Each of these cross-members carries two castors under the floor sheet of a UPS cabinet; there are two in a cabinet, so 1,600 are needed a year. Measured from the cabinet's middle, the castors swivel about x ±185 mm, each with a top plate 100 mm across the cabinet, 80 mm deep and 4 mm thick, and M8 × 12 bolts from below at 80 × 60 mm, whose tips stand 2 mm out of a 6 mm plate into 11 mm holes in the floor sheet; the frame's walls bring the weight down at x ±221 to ±223, the floor's skirts leave 517 mm between them, and the 70 mm high castors must hang clear when the sheet's underside stands 79 mm above the ground. The cabinet is rolled without batteries, at 358 kg, and on an uneven floor two castors may carry it all, 358 × 9.81 / 2 = 1756 N each, with the wheel touching 20 mm from its swivel axis in any direction.

The castors stand inboard of the walls, so the weight bends whatever holds them. With a wheel turned inward the lever is 223 − 165 = 58 mm, and 1756 N × 58 mm = 102 N·m. A flat S235 plate 100 mm wide and 6 mm thick has (100 − 2 × 8) × 6² / 6 = 504 mm³ at a row of bolts, which gives 202 MPa without any help from the floor sheet. At 5 mm it would be 291 MPa, above the steel's 235 MPa.

The 6 mm also hold 4.8 turns of M8 thread, so no nuts are needed above, and leave the castors 3 mm clear of the ground when the cabinet is levelled. One plate, 500 mm long, reaches past both walls, so the bending goes through it and not through the thin floor. It is laser-cut, drilled and tapped with eight M8 holes, and coated with the welded frame.

The part in build123d (millimetres):

```python
"""Castor plate."""

from build123d import *

CASTOR_X = 185
CASTOR_HOLES = (80, 60)
CASTOR_PLATE = (500, 100, 6)
CUT = Mode.SUBTRACT


def both(size):
    return (-size, size)


def around(middle, length):
    return (middle - length / 2, middle + length / 2)


def corners(wide, high, at=(0, 0)):
    return [(u, v) for u in around(at[0], wide) for v in around(at[1], high)]


def flat(us, vs, t, *holes):
    """A flat piece on z = 0; holes: (diameter, places)."""
    with BuildPart() as piece:
        with BuildSketch():
            with Locations((us[0], vs[0])):
                Rectangle(us[1] - us[0], vs[1] - vs[0], align=Align.MIN)
            for d, spots in holes:
                with Locations(*spots):
                    Circle(d / 2, mode=CUT)
        extrude(amount=t)
    return piece.part


long, wide, thick = CASTOR_PLATE
tapped = [spot for x in both(CASTOR_X) for spot in corners(*CASTOR_HOLES, (x, 0))]

result = flat(around(0, long), around(0, wide), thick, (8, tapped))
```
